Two thin metal bars lie in grooves along a strut's tube and carry an encoder's position. They must be free to slide lengthwise as the tube warms, yet never lift out. This part keeps them in. Heights are from the tube's lower end.

- The tube has a flat, 11.5 mm wide. Two grooves, each 3.3 mm wide, run along it with their centres 7.4 mm apart. The bars lie 0.3 mm below the flat.
- M2.5 threads on the flat's centre line at heights 22, 117, 212 and 307.
- A clamp on the bars ends at height 10. A housing begins at 327.
- A cable is laid along the outside and tied down.
- Strut at any lean up to 45°; high vacuum; 0 to 75 °C.

120 are needed each year.

The grooves' outer edges are 7.4 + 3.3 = 10.7 mm apart and the flat is 11.5 mm wide. A strip 11 mm wide covers both grooves and still lies within the flat, so neither long edge overhangs to cut the cable.

It rests on the flat, not on the bars, and their 0.3 mm of play stays open. It needs only to resist light bars and a tied cable between screws 95 mm apart; 1 mm of stainless 304 is enough. Laser cutting gives outline and holes in one step, and polishing takes off the burr next to the cable.

The strip is 312 mm long, from height 11 to 323. That leaves 1 mm to the clamp and 4 mm to the housing, so either can be removed without it. The 2.9 mm holes, the first 11 mm from the end, put the screws between the grooves, where they cannot touch a bar.

The model, in FreeCAD:

```python
"""Bar cover. STRIP_Z and STRIP_SCREWS are heights from the strut's lower joint, 48 below the tube's lower end."""

import FreeCAD as App
import Part
from FreeCAD import Vector

CLEAR = {2: 2.3, 2.5: 2.9, 3: 3.4, 4: 4.5, 5: 5.5, 8: 9}  # clearance holes
BAR_SCREW = 2.5
STRIP_W, STRIP_T, STRIP_Z, STRIP_SCREWS = 11, 1, (59, 371), (70, 165, 260, 355)


def strip(span, width, thickness):
    """A strip along X between two heights on the strut, with its lower end at the origin."""
    box = Part.makeBox(span[1] - span[0], width, thickness, Vector(0, -width / 2, 0))
    corners = [e for e in box.Edges if abs(e.Vertexes[0].Z - e.Vertexes[1].Z) > thickness / 2]
    return box.makeFillet(1, corners)


holes = [
    Part.makeCylinder(CLEAR[BAR_SCREW] / 2, STRIP_T + 2, Vector(z - STRIP_Z[0], 0, -1))
    for z in STRIP_SCREWS
]
cover = strip(STRIP_Z, STRIP_W, STRIP_T).cut(holes)

result = cover
Part.show(result)
```
